- Clears dust off a barrel's face ahead of a carrier moving at up to 3 m/s.
- Heights are from the barrel's axis, lengths outward from the carrier's end face.
- Barrel: face at 18, flat to 15.7 either side of the middle, with a thin steel band flush in it.
- An end plate 3.5 thick is screwed to the carrier. Below height 20.3 it is open over a width of 30.3.
- Behind the plate, against the carrier, is a pocket 1.3 deep and 30.3 wide, up to height 22.8.
- A shoe 14 wide crosses the middle of this pocket above 20.3.
- It must be held without screws of its own, and must not lift the carrier.
- -10 to +80 °C; 16,000 pieces a year.

A profile cut to length would still need its back notched for the shoe. At 16,000 a year it is moulded in TPE with the notch in it, parted at the lip's tip, with the core rising to the sole and behind the lip.

The back is 1.5 mm thick at its foot, and its 1° of draft thins it to 1.46 mm at height 20.3 and 1.41 mm at the top. The pocket is 1.3 mm deep, so tightening the end plate pinches it by 0.16 to 0.11 mm and holds it. A gap of 14.3 mm in the back lets the shoe through, leaving an ear on each side.

The sole stays at 18.6, clear of the barrel by 0.6 mm. Only the lip touches: 0.7 mm thick, leaning outward, with its free tip at 17.85, so it is pressed on by 0.15 mm. A groove 0.8 mm deep behind it leaves it free to bend. The tip reaches 4.5 mm from the carrier, 1 mm ahead of the plate, so it meets the dust first. At 30 mm wide, it stays on the barrel's flat.

The model, in CadQuery:

```python
"""End wiper. Its lip wipes the barrel's face; its back is pinched against the carrier on both sides of the shoe. x = 0 at the carrier's end face."""

import cadquery as cq

DRAFT = 1
SLOT_FACE = 18
TRIM_PLAY = 0.15  # on each side of the shoe
END_PLATE = 3.5
WIPER_WIDTH, WIPER_TOP = 30, 20.3
WIPER_SOLE = SLOT_FACE + 0.6
WIPER_LIP = 0.7
WIPER_PRESS = 0.15
WIPER_BACK, WIPER_BACK_TOP = 1.5, 22.8
SHOE_WIDTH = 14


def wiper_underside():
    """(x, z) from the carrier's end face to the tip of the lip, which a groove behind it leaves free to bend."""
    return [(0, WIPER_SOLE), (WIPER_BACK, WIPER_SOLE), (WIPER_BACK + 0.3, WIPER_TOP - 0.9), (END_PLATE - 0.4, WIPER_TOP - 0.9), (END_PLATE + 0.3, SLOT_FACE - WIPER_PRESS)]


x, tip = wiper_underside()[-1]
drafted = (
    cq.Workplane("XY", origin=(END_PLATE, 0, tip))
    .rect(2 * END_PLATE, WIPER_WIDTH)
    .extrude(WIPER_BACK_TOP - tip, taper=DRAFT)
)
shoe = cq.Workplane("XY", origin=(0, 0, WIPER_TOP)).box(
    2 * END_PLATE, SHOE_WIDTH + 2 * TRIM_PLAY, WIPER_BACK_TOP, centered=(True, True, False)
)
wiper = (
    cq.Workplane("XZ")
    .polyline([*wiper_underside(), (x + WIPER_LIP, tip), (END_PLATE, WIPER_TOP), (WIPER_BACK, WIPER_TOP), (WIPER_BACK, WIPER_BACK_TOP), (0, WIPER_BACK_TOP)])
    .close()
    .extrude(WIPER_WIDTH / 2, both=True)
    .intersect(drafted)
    .cut(shoe)
)

result = wiper
```
